- The rear brace of a two-wheeled sprung undercarriage for a 17.5 kg aircraft. It stops the front bow from folding back and shares its bending.
- Datum: centre plane, on the axis of this bow's seat under the belly. X aft, Y sideways, Z up, in mm.
- Seat: two rubber bushes at Y ±58, bored to suit, in which the bow can rock. The bearer round them ends at Y ±104 and is open below outside the bushes.
- Front bow: 7 mm steel wire. Each leg's axis runs from (-139, ±114, 0) down to a knee at (-131, ±152, -151). This bow is to be joined to the rear side of the leg, above the knee.
- Wheel load: 515 N up at Y ±183, which makes 64 N m across the belly. The front bow can take about 42 of that.
- 150 a year.

At least 22 N m is left for this bow. In 7 mm wire that is 22,000 / 33.7 = 650 MPa, well below the 1,400 or so at which spring wire yields. The bow also has to be stiff enough to draw its share: 5 mm wire has (5/7)⁴ = a quarter of the stiffness and would leave the load with the front bow. So I use the same 7 mm spring steel.

It is one piece with four bends, all on a 14 mm centre-line radius, so one former does them all. The middle runs straight across through both bushes. At Y ±114 it turns down and forward to the front legs.

There each end lies along the back of the leg, from 52 to 16 mm above the knee. After the bend this leaves nearly 30 mm of straight contact for binding and soldering. How the two bows really share the load is an estimate until a drop test.

CAD program (build123d, mm):

```python
"""Rear bow, drawn in the aircraft's frame: X aft from the tip of the propeller stud, Z up from the thrust line.

The brief's datum lies at (421, 0, -114.45) here.
"""

import math
from build123d import *

PLAY = 0.1  # half of this is the gap between belly and bearer
BELLY_Z = -105
WIRE = 7
WIRE_BEND = 14
BEARER_XS = (282, 421)
BOW_Y = 114
KNEE_Y = 152
WHEEL_X = 290
WHEEL_Z = -265
BRACE_LAP = (52, 16)  # the rear bow lies along the front leg between these distances from its knee
BEARER_DEPTH = 15
GEAR_BUSH = (12, 14)
GEAR_BUSH_GRIP = 0.8
AFT = Vector(1, 0, 0)
BEARER_Z = BELLY_Z - PLAY / 2 - BEARER_DEPTH
GROOVE_DEPTH = GEAR_BUSH[0] - GEAR_BUSH_GRIP
WIRE_Z = BEARER_Z + GROOVE_DEPTH / 2
LEG = Vector(BEARER_XS[0], BOW_Y, WIRE_Z), Vector(WHEEL_X, KNEE_Y, WHEEL_Z)
LEG_WAY = (LEG[0] - LEG[1]).normalized()
BEHIND_LEG = (AFT - LEG_WAY * AFT.dot(LEG_WAY)).normalized()


def whole_bow(*starboard):
    return [*starboard, *(Vector(p.X, -p.Y, p.Z) for p in starboard[::-1])]


REAR_BOW = whole_bow(*(LEG[1] + LEG_WAY * along + BEHIND_LEG * (WIRE + 0.05) for along in BRACE_LAP[::-1]), Vector(BEARER_XS[1], BOW_Y, WIRE_Z))
corners = REAR_BOW
diameter = WIRE
radius = WIRE_BEND

edges, start = [], corners[0]
for before, corner, after in zip(corners, corners[1:], corners[2:]):
    come, go = (corner - before).normalized(), (after - corner).normalized()
    reach = radius * math.tan(math.radians(come.get_angle(go)) / 2)
    edges += [Edge.make_line(start, corner - come * reach), Edge.make_tangent_arc(corner - come * reach, come, corner + go * reach)]
    start = corner + go * reach
with BuildPart() as wire:
    with BuildSketch(Plane(corners[0], z_dir=corners[1] - corners[0])):
        Circle(diameter / 2)
    sweep(path=Wire([*edges, Edge.make_line(start, corners[-1])]))

result = wire.part
```
